Four buckets hang from this part in a sealed centrifuge rotor at 6,000 rpm. Datum: rotor axis, z = 0 at the bucket pivots.

- Buckets: pivots at radius 116.5 mm, every 90°. Each has two grooves 28.15 wide, open downward, bearing from 49.8 to 58 mm either side of its middle; its ends are 123 apart.
- Pull: 30.4 kN outward per groove; neighbouring buckets may differ by 2.5 kN per groove.
- Above: a spigot with pilot 51.96, lower face at z = 9, four M3 screws at radius 19 entering 6.1 mm.
- Below: a bowl at z = −34; a sleeve with pilot 37.96 rising 16.5; four M5 screws at radius 30 (48°, 135°, 225°, 315°) entering 11 mm; O-rings 42 × 2.5 and, round the screws, 6 × 2.
- Drive: room 38 across × 27 high; two 5.5 holes on a 20 circle; an 8 mm pin on the axis.
- Two balance bushes, shank 16.03 × 8, at radius 134, between buckets.
- 25,000 runs; 500 a year.

Each arm lies between two buckets and takes one groove's pull from each: √2 × 30.4 = 43 kN. The arm and its fork, about 0.91 kg centred at radius 118 mm, add 42 kN of their own at 6,000 rpm. Over 12 × 30 mm the 85 kN make 236 MPa, and a 2.5 kN difference adds about 83 MPa at the arm's root, 319 in all. A third of yield in 17-4PH aged to H925 is 357 MPa. Bending in hub and fork uses up the rest, and some blends peak above it; 7075 aluminium would allow only 168.

The trunnions are solid with the arms, 28 mm across and 17 long. Each flares into its prong through a quarter ellipse, 9 mm along the pin and 14 along the prong, because that corner sees every run's full load. The back of the fork slopes at 45°, so the prongs are 6 mm thick at the top and tied together below.

The blank is forged, then milled all over on five axes. Blends of 18 and 25 mm at the arm's ends let a stout cutter through. Trunnions and roots are polished against fatigue.

The part in CadQuery (millimetres):

```python
"""Yoke."""

import math
import cadquery as cq

PLACES, SIDES = 4, [(1, 0), (0, 1), (-1, 0), (0, -1)]
PIVOT_R = 116.5
GLAND_W = 3.3
GLAND_H = 2
YOKE_H, ARM_W, GAP_W, PRONG_W = 30, 12, 134, 6
HUB_AF, HUB_D, HUB_DROP = 59, 74, 34
HUB_BLEND, FORK_BLEND, UNDER_BLEND, EDGE_R = 18, 25, 6, 1
TRUNNION_D, TRUNNION_L, TRUNNION_LEAD = 28, 17, 0.6
ROOT_L, ROOT_W = 9, 14  # the root is a quarter ellipse, along the pin and along the prong
EYE_R, EYE_D, EYE_BORE, EYE_LEAD = 134, 26, 16, 0.3  # in balancing, the eyes are countersunk from above or below
BACK_R, BACK_SLOPE, BACK_BLEND = 155, 45, 3  # a sloping back ties each fork's prongs together, and closes its eye from behind
SLANT, TIP = ARM_W / math.sqrt(2), PIVOT_R + YOKE_H / 2
ARM = [(HUB_AF / 2, HUB_AF / 2 - SLANT, HUB_BLEND), (GAP_W / 2 + SLANT, GAP_W / 2, FORK_BLEND), (TIP, GAP_W / 2, 0),
       (TIP, BACK_R * math.sqrt(2) - TIP, 0)]  # one side of an arm: x, y, corner radius
RECESS_D, RECESS_H, RECESS_LEAD = 52, 6, 0.8  # takes the spigot and its ring
LOCK_D, LOCK_H, PIN_WAY = 38, 27, 10  # room for the sleeve, the drive's pawls and the release pin
DRIVE_D, DRIVE_R, DRIVE_H = 5.5, 10, 8  # holes for the two pins of the maker's drive head
TOP_SCREW = 3
TOP_PITCH = 0.5
TOP_SCREW_R = 19
TOP_TAP = 7.5
LOW_SCREW = 5
LOW_PITCH = 0.8
LOW_SCREW_R = 30
LOW_TAP = 13
LOW_PLACES = [(LOW_SCREW_R * math.cos(math.radians(angle)), LOW_SCREW_R * math.sin(math.radians(angle)))
              for angle in (48, 135, 225, 315)]  # one is out of step, so the bowl goes back as it was balanced
TAP_ROOM = 3  # pitches of core hole under a thread
SCREW_GLAND = 1.6
FLOOR_GLAND_D, SCREW_GLAND_D = 46.7, 9.8  # a little under the rings, which stay in them face down


def tapped(places, d, pitch, length):
    """Blind threads and their core holes, from the workplane along its normal."""
    threads = places.circle(d / 2).extrude(length)
    cores = places.circle((d - pitch) / 2).extrude(length + TAP_ROOM * pitch)
    return threads.union(cores)


def cross(side):
    """The corners of all four arms, from those on one side of the first."""
    arm = [(x, y) for x, y, radius in side] + [(y, x) for x, y, radius in reversed(side)]
    return [(x * c - y * s, x * s + y * c) for c, s in SIDES for x, y in arm]


def yoke_blank():
    """Four arms on the diagonals; each forks into two prongs."""
    blank = (cq.Workplane("XY", origin=(0, 0, -HUB_DROP))
             .polyline(cross(ARM)).close().extrude(HUB_DROP + YOKE_H / 2))
    for x, y, radius in ARM:
        if radius:
            blank = (blank.edges("|Z")
                     .filter(lambda e: abs(math.hypot(e.Center().x, e.Center().y) - math.hypot(x, y)) < 0.001)
                     .fillet(radius))
    return blank


def trunnion():
    """A pin that flares into its prong."""
    radius = TRUNNION_D / 2
    return (cq.Workplane("XZ")
            .moveTo(radius, ROOT_L)
            .ellipseArc(ROOT_W, ROOT_L, 180, 270)
            .lineTo(0, 0)
            .lineTo(0, TRUNNION_L)
            .lineTo(radius - TRUNNION_LEAD, TRUNNION_L)
            .lineTo(radius, TRUNNION_L - TRUNNION_LEAD)
            .close()
            .revolve(360, (0, 0, 0), (0, 1, 0)))


def back_slope():
    """What the slope takes off the back of the first fork: it leaves the eye and both prongs standing."""
    side = GAP_W / 2 + PRONG_W
    diagonal = cq.Workplane("XY").transformed(rotate=(0, 0, 45))
    eye = diagonal.transformed(offset=(EYE_R, 0, -side)).circle(EYE_D / 2).extrude(2 * side)
    slope = diagonal.transformed(rotate=(0, BACK_SLOPE, 0), offset=(EYE_R, 0, YOKE_H / 2))
    above = slope.rect(8 * side, 8 * side).extrude(4 * side)
    return (cq.Workplane("XY", origin=(1.5 * side, 1.5 * side, -side))
            .rect(side, side).extrude(2 * side)
            .cut(eye)
            .intersect(above)
            .faces(cq.selectors.DirectionMinMaxSelector(slope.plane.zDir, False))
            .edges().fillet(BACK_BLEND))


half, gap, pin, wedge = YOKE_H / 2, GAP_W / 2, trunnion(), back_slope()
under = (cq.Workplane("XY", origin=(0, 0, -half - HUB_DROP))
         .circle(2 * TIP).circle(HUB_D / 2).extrude(HUB_DROP)
         .faces(">Z").edges(cq.selectors.RadiusNthSelector(0)).fillet(UNDER_BLEND))
yoke = yoke_blank().cut(under)

pins = (pin.rotate((0, 0, 0), (1, 0, 0), 90).translate((PIVOT_R, gap, 0))
        .union(pin.rotate((0, 0, 0), (1, 0, 0), -90).translate((PIVOT_R, -gap, 0))))
for place in range(PLACES):
    yoke = yoke.union(pins.rotate((0, 0, 0), (0, 0, 1), place * 360 / PLACES))

for across in ("XZ", "YZ"):  # the prongs end in half rounds about the pivots
    start = cq.Workplane(across).workplane(offset=-2 * TIP)
    rounds = start.slot2D(2 * PIVOT_R + YOKE_H, YOKE_H).extrude(4 * TIP)
    middle = start.rect(GAP_W, GAP_W).extrude(4 * TIP)
    yoke = yoke.intersect(rounds.union(middle))

# Round the edges of top, bottom and prong ends
skin = [f for f in yoke.faces().vals()
        if abs(abs(f.Center().z) - half) < 0.001
        or f.geomType() == "CYLINDER" and max(abs(f.Center().x), abs(f.Center().y)) > PIVOT_R + half / 4]
edges = [e for f in skin for e in f.Edges()]
yoke = yoke.newObject([e for e in edges if edges.count(e) == 1]).fillet(EDGE_R)

for place in range(PLACES):
    yoke = yoke.cut(wedge.rotate((0, 0, 0), (0, 0, 1), place * 360 / PLACES))

yoke = (yoke.faces(">Z").workplane(origin=(0, 0, 0))
        .cboreHole(PIN_WAY, RECESS_D, RECESS_H)
        .polarArray(EYE_R, 45, 360, PLACES)
        .cskHole(EYE_BORE, EYE_BORE + 2 * EYE_LEAD, 90))
yoke = yoke.edges(cq.selectors.NearestToPointSelector((0, 0, half))).chamfer(RECESS_LEAD)

recess = cq.Workplane(cq.Plane(origin=(0, 0, half - RECESS_H), xDir=(1, 0, 0), normal=(0, 0, -1)))
yoke = yoke.cut(tapped(recess.polarArray(TOP_SCREW_R, 45, 360, PLACES), TOP_SCREW, TOP_PITCH, TOP_TAP))

floor = cq.Workplane("XY", origin=(0, 0, -HUB_DROP))
yoke = (yoke
        .cut(floor.circle(LOCK_D / 2).extrude(LOCK_H))
        .cut(floor.circle(FLOOR_GLAND_D / 2).circle(FLOOR_GLAND_D / 2 - GLAND_W).extrude(GLAND_H))
        .cut(floor.polarArray(DRIVE_R, 0, 360, 2).circle(DRIVE_D / 2).extrude(LOCK_H + DRIVE_H))
        .cut(tapped(floor.pushPoints(LOW_PLACES), LOW_SCREW, LOW_PITCH, LOW_TAP))
        .cut(floor.pushPoints(LOW_PLACES).circle(SCREW_GLAND_D / 2).extrude(SCREW_GLAND)))

result = yoke
```
